Two panel instruments sit one above the other at the front of a switchgear bay, beside its left post. They need a holder. Datum: the midpoint between the instruments, on their mounting face; x right, y rearward, z up.

- Instruments: bezel 96 × 48 mm, cut-out 92 × 45 mm, centred at z = ±32. They snap into 2 mm sheet, are 60 mm deep and weigh 0.3 kg together.
- The post's front face is at y = 14, from x = −91 to −68. Two 4.8 mm tapping screws go into it at x = −80, z = ±61.
- There is nothing to fix to on the right.
- Test plugs are pushed into the lower instrument with about 30 N, up to 33 mm right of the datum and 40 mm below it.
- Both screws must be reached from the front.
- Dry indoor air; 800 a year.

Since only the left side can be fixed, the holder is a cantilever, and its full height of 148 mm works as the arm. It is one piece of 2 mm galvanised DX51D, which suits the instruments' snap catches and needs no paint.

On the left the sheet steps back 12 mm and turns out into a 20 mm foot, whose rear face meets the post at y = 14. The screws lie beside the instruments, open to the front, in 5.5 mm holes that allow some adjustment. On the right a 14 mm lip stiffens the free edge.

The weakest section is at the left edge of the cut-outs, where 148 − 2 × 45 = 58 mm of height remain. A 30 N push 79 mm away bends it with 2,370 / 38.7 = 61 MPa if all of that height shares the load. But the plugs go into the lower instrument, so they twist the holder too and load its lower strips more. Even if the 29 mm below the middle carried the push alone, the stress would be 2,370 / 19.3 = 123 MPa, still within the sheet's strength. Laser cutting and three folds make it without a special tool.

The model, in FreeCAD:

```python
"""Indicator bracket."""

import math
import FreeCAD as App
import Part
from FreeCAD import Vector


def polar(radius, angle, about=(0, 0)):
    return (about[0] + radius * math.cos(math.radians(angle)), about[1] + radius * math.sin(math.radians(angle)))


def offset_to(spot, origin):
    return (spot[0] - origin[0], spot[1] - origin[1])


def heading(start, end):
    return math.degrees(math.atan2(end[1] - start[1], end[0] - start[0]))


SIDES = (-1, 1)
CLEAR = {4: 4.5, 5: 5.5, 6: 6.6, 8: 9, 10: 11, 12: 13}  # the hole that passes each screw
SHEET = 2
BEND_RADIUS = {0.8: 0.8, 1: 1, 2: 2, 3: 4, 4: 5, 5: 7, 8: 10}  # by thickness
POST_Y = 22
PANEL, PANEL_Y, PANEL_W, PANEL_H, PANEL_PITCH = (-158, 1075), 8, 136, 148, 64
PANEL_SCREWS = [(-238, PANEL[1] + s * 61) for s in SIDES]
INDICATOR_CUT, PANEL_LIP, PANEL_FOOT = (92, 45), 14, 20  # the cut-out of IEC 61554


def poly(*corners):
    """An outline through corners (u, v, radius), rounded where the radius is not 0."""
    points = [Vector(u, v, 0) for u, v, radius in corners]
    arcs = []
    for i, point in enumerate(points):
        radius = corners[i][2]
        if not radius:
            arcs.append((point, None, point))
            continue
        back = (points[i - 1] - point).normalize()
        ahead = (points[(i + 1) % len(points)] - point).normalize()
        angle = back.getAngle(ahead) / 2
        reach = radius / math.tan(angle)
        middle = point + (back + ahead).normalize() * (radius / math.sin(angle) - radius)
        arcs.append((point + back * reach, middle, point + ahead * reach))

    edges = []
    for i, (start, middle, end) in enumerate(arcs):
        edges.append(Part.LineSegment(arcs[i - 1][2], start).toShape())
        if middle is not None:
            edges.append(Part.Arc(start, middle, end).toShape())
    return Part.Face(Part.Wire(edges))


def bent(points, thick, radius):
    """The corners of a sheet's section. The points lie on the face that is outside the first bend."""
    ways = [heading(a, b) for a, b in zip(points, points[1:])]
    turns = [0, *[(b - a + 180) % 360 - 180 for a, b in zip(ways, ways[1:])], 0]
    side, near, far = math.copysign(1, turns[1]), [], []
    for point, way, turn in zip(points, [ways[0], *ways], turns):
        outer = turn * side > 0
        near.append((*point, turn and radius + thick * outer))
        far.append((*polar(thick / math.cos(math.radians(turn / 2)), way + turn / 2 + 90 * side, point), turn and radius + thick * (not outer)))
    return [*near, *far[::-1]]


def fold(start, end, *points, thick=SHEET):
    """Folded sheet, seen along the z axis."""
    section = poly(*bent(points, thick, BEND_RADIUS[thick]))
    return section.translated(Vector(0, 0, start)).extrude(Vector(0, 0, end - start))


half, foot = PANEL_W / 2, POST_Y - PANEL_Y - SHEET
bracket = fold(-PANEL_H / 2, PANEL_H / 2, (half, PANEL_LIP), (half, 0), (-half, 0), (-half, foot), (-half - PANEL_FOOT, foot))

width, height = INDICATOR_CUT
for s in SIDES:
    corner = Vector(-width / 2, 0, s * PANEL_PITCH / 2 - height / 2)
    bracket = bracket.cut(Part.makeBox(width, SHEET, height, corner))

for screw in PANEL_SCREWS:
    x, z = offset_to(screw, PANEL)
    bracket = bracket.cut(Part.makeCylinder(CLEAR[5] / 2, SHEET, Vector(x, foot, z), Vector(0, 1, 0)))

result = bracket
Part.show(result)
```
